The control box on a robot's mast has a hinged door, which must stay shut unless someone uses a tool. This part gives the door's screw something to bite in.

- Box and door are trays of 2 mm sheet that meet edge to edge. Measure from that joint.
- The box's floor runs 25.5 mm back from the joint, and the door's lower flange 25.5 mm forward. Their upper faces are level.
- An M5 x 8 screw comes from below through a 5.5 hole in the door's flange, 9 forward of the joint and 22 from the door's free side.
- The door swings away forward, on hinges at its other side, and must clear the part.
- The load is a hand's pull on the door.
- 200 a year, for dry indoor use.

The 2 mm flange is too thin to hold a thread that is opened at every service, and a loose nut would be lost in the box. A small tongue on the box's floor solves both: it reaches over the joint and lies on the door's flange.

It is a flat piece of 5 mm S235, laser-cut, 24 x 35.5 mm, with an M5 tapped hole. Five millimetres gives one diameter of thread. The 8 mm screw, less the 2 mm flange, passes right through it.

About 18 mm of its length lies on the box's floor for the weld, and 17 reaches into the door. The hole is 8 from the front edge. In front, 6.5 mm remains to the door's face, and 8 at its free side, so the door swings off without touching. The corners are rounded by 2 mm for the hands that wire the box.

CAD program (FreeCAD, mm):

```python
"""Box catch, its underside on z = 0. The joint is at y = -120.5, forward is -y, and the door's free side is at x = 140."""

import FreeCAD as App
import Part
from FreeCAD import Vector

BOX_SPLIT = -120.5

TAB_T = 5
BOX_LOCK = (118, BOX_SPLIT - 9)


def holes(shape, d, centres, length=24):
    """Through holes; a tapped one has its thread's diameter."""
    for x, y, z in centres:
        shape = shape.cut(Part.makeCylinder(d / 2, length, Vector(x, y, z - length / 2)))
    return shape


front = BOX_LOCK[1] - 8
catch = Part.makeBox(24, -102 - front, TAB_T, Vector(BOX_LOCK[0] - 12, front, 0))
catch = catch.makeFillet(2, [e for e in catch.Edges if abs(e.CenterOfMass.z - TAB_T / 2) < 0.01])
catch = holes(catch, 5, [(*BOX_LOCK, 0)])

result = catch
Part.show(result)
```
